Design the cross member at the foot of a stacker's mast. Datum: truck centre line, rear face of the bulkhead, floor.

- Two lift cylinders stand on it, 175 mm to each side and 75 mm behind the datum, seats 75 mm above the floor. Each has a 20 mm pilot, 6 mm long, and an M10 thread in its underside. Each presses with up to 20 kN.
- Mast channels stand on its ends, their backs 366 mm from the centre line, from 5 to 125 mm behind the datum.
- Two support legs, 105 mm wide, join its rear face 195 mm to each side. Each brings a moment of 5.5 kN m.
- A wire eye, M6 with 12 mm of thread, sits on the centre line 101 mm back.
- Room: the carriage passes 135 mm behind the datum. Keep 15 mm off the floor.
- It is welded in; 300 a year.

The legs decide the section, because each tries to twist the bar between itself and the mast channel. A solid flat bar of 130 × 55 mm takes it: 5.5 kN m / (0.255 × 130 × 55²) = about 55 MPa, low for S355. It ends 5 mm short of the carriage and 20 mm above the floor.

Solid bar needs only sawing to 732 mm and drilling, and offers full faces to weld legs, bulkhead and channels to.

Each cylinder seat is a 20 mm pocket, 7 mm deep. The pilot is 6 mm long, so the cylinder rests on its shoulder, not on the pilot's end. An 11 mm hole runs on through the bar to a 90° countersink of 22.6 mm underneath. The M10 head is sunk there and takes no ground clearance.

The wire eye has an M6 hole 16 mm deep.

The part in CadQuery (millimetres):

```python
"""Foot bar.

x runs from the truck's centre line, y from its front face and z from the bar's underside.
The bulkhead's rear face is at y = 265, and the floor at z = -20.
"""

import cadquery as cq

SIDES = (-1, 1)
CLEAR = {3: 3.4, 4: 4.5, 5: 5.5, 6: 6.6, 8: 9, 10: 11, 12: 13.5}
BULKHEAD_Y = 250
BULKHEAD_T = 15
FRAME_X = 358
SIDE_FRAME_T = 8
BULKHEAD_BACK = BULKHEAD_Y + BULKHEAD_T
FOOT = (2 * (FRAME_X + SIDE_FRAME_T), 130, 55)
FOOT_SINK = 22.6
WIRE_EYE_TAP = 16
RAM_AT = (175, 340)
BASE_PILOT = (20, 6)
CARRIAGE_Y = 400
DRAW_WIRE_Y = CARRIAGE_Y - 34

seats = [(s * RAM_AT[0], 0) for s in SIDES]
seat_line = (0, RAM_AT[1], 0)

bar = (
    cq.Workplane("XY", origin=(0, BULKHEAD_BACK + FOOT[1] / 2, 0))
    .box(*FOOT, centered=(True, True, False))
    .faces(">Z")
    .workplane(origin=seat_line)
    .pushPoints(seats)
    .hole(BASE_PILOT[0], BASE_PILOT[1] + 1)
    .faces(">Z")
    .workplane(offset=-BASE_PILOT[1] - 1, origin=seat_line)
    .pushPoints(seats)
    .cskHole(CLEAR[10], BASE_PILOT[0], 118)
    .faces(">Z")
    .workplane(origin=(0, DRAW_WIRE_Y, 0))
    .hole(6, WIRE_EYE_TAP)
    .faces("<Z")
    .workplane(origin=seat_line)
    .pushPoints(seats)
    .cskHole(CLEAR[10], FOOT_SINK, 90)
)

result = bar
```
